Our robot's welding torch has a live brass body held in an earthed aluminium clamp. I need the piece that keeps them apart while holding the torch steady.

Zero is the clamp's rear face; forward is positive. The split clamp has a 38 mm bore from 0 to 32 mm. The body is 28.1 mm in diameter from −3 to 32 mm, knurled from 2 to 24 mm, then has a 31 mm shoulder from 32 to 36 mm. A cover over the torch's nut begins at 33 mm with a 35.4 mm bore. A hose cuff, 32 mm across, butts up at −4 mm. No live metal may lie open between these neighbours.

A 200 N side load at the nozzle puts 47 N m through the clamp. Expect heat from welding, and spatter. One per robot, 400 a year.

Phenolic laminate insulates, stands the torch's warmth and does not creep away under a clamp as a soft plastic would. Turned from rod, it becomes a 40 mm long sleeve.

The clamp's 38 mm bore and the body's 28.1 mm leave a 5 mm wall. The bore is 28 mm, a 0.1 mm press that the body's knurl backs up when warm. The 47 N m presses on the clamped length with about 6 × 47,000 / (38 × 30.5²) = 8 MPa.

Behind the clamp a collar of 42 mm diameter and 4 mm thickness stops the sleeve from sliding through, and fills the space up to the cuff.

In front, a thin lip of 35 mm outside and 31.2 mm inside passes over the body's shoulder. It reaches 3 mm into the nut's cover with 0.2 mm of clearance all round, so the overlap hides the live brass and the cover can still turn.

The model, in OpenSCAD:

```openscad
// Insulating sleeve. z points forward along the torch; the clamp's rear face, the brief's zero, lies at z = -58.

$fn = 96;

lead_in = 0.5;

clamp_z = [-58, -26];
clamp_bore = 38;  // machine torches clamp on 38 mm
cuff_z = clamp_z[0] - 4;

// Corners (diameter, z)
insulator_profile = [
    [42, cuff_z],
    [42, clamp_z[0]],
    [clamp_bore, clamp_z[0]],
    [clamp_bore, clamp_z[1] - 1.5],
    [35, clamp_z[1]],
    [35, -22],  // its lip reaches into the nut's cover, so that nothing live lies open
    [31.2, -22],
    [31.2, clamp_z[1]],
    [28 + 2 * lead_in, clamp_z[1]],  // the bore's lead-in
    [28, clamp_z[1] - lead_in],
    [28, cuff_z]
];

// Revolves corners (diameter, z) about z.
module turned(profile) {
    rotate_extrude()
        polygon([for (c = profile) [c[0] / 2, c[1]]]);
}

turned(insulator_profile);
```
